Inside a robot elbow, a thin steel gear cup is clamped to its output hub by eight M5 class 12.9 screws on a 24 mm circle, each tightened to 9 N·m. The part wanted lies between the screw heads, 8.5 mm across, and the cup's boss, which is 32 mm outside with a 16 mm hole, and spreads the clamping force over it. Friction in this joint carries 82 N·m at peak, so the preload must not fade. Between the boss and the turning parts above there are 12 mm, of which the heads take 5. The gear is packed with grease. One is needed a year.

Preload decides the material. At 9 N·m an M5 screw pulls about 9 kN, and its head bears on only 33 mm² round a 5.5 mm hole: some 270 MPa. That is about where 6061 yields, and it would settle and lose grip. 7075 has a wide margin, so I use that.

The shape is a flat ring with eight holes, laser-cut from 2 mm sheet. It is 34 mm outside and 14 mm inside. The heads reach from 7.75 to 16.25 mm radius, so the ring has to go past the boss's own 16 mm to support them fully. Neighbouring heads are 0.7 mm apart, which leaves no room for separate washers of useful size.

Eight screws pull about 72 kN together. At a friction of 0.15 on a 12 mm radius that holds 130 N·m, against the 82 needed.

CAD program (OpenSCAD, mm):

```openscad
// Elbow cup ring.

$fn = 96;

CLEAR = 5.5;      // M5 clearance
boss = 32;
pilot = 16;
flex = [24, 8];   // cup screws: pitch circle, count
clock = 22.5;
CUP_RING_T = 2;

eps = 0.01;

module ring_of(pcd, count, start = 0) {
    for (k = [0 : count - 1])
        rotate([0, 0, start + 360 * k / count])
            translate([pcd / 2, 0, 0])
                children();
}

module cup_screws() {
    ring_of(flex[0], flex[1], clock)
        children();
}

difference() {
    cylinder(r = boss / 2 + 1, h = CUP_RING_T);

    translate([0, 0, -eps])
        cylinder(r = pilot / 2 - 1, h = CUP_RING_T + 2 * eps);

    cup_screws()
        translate([0, 0, -eps])
            cylinder(d = CLEAR, h = CUP_RING_T + 2 * eps);
}
```
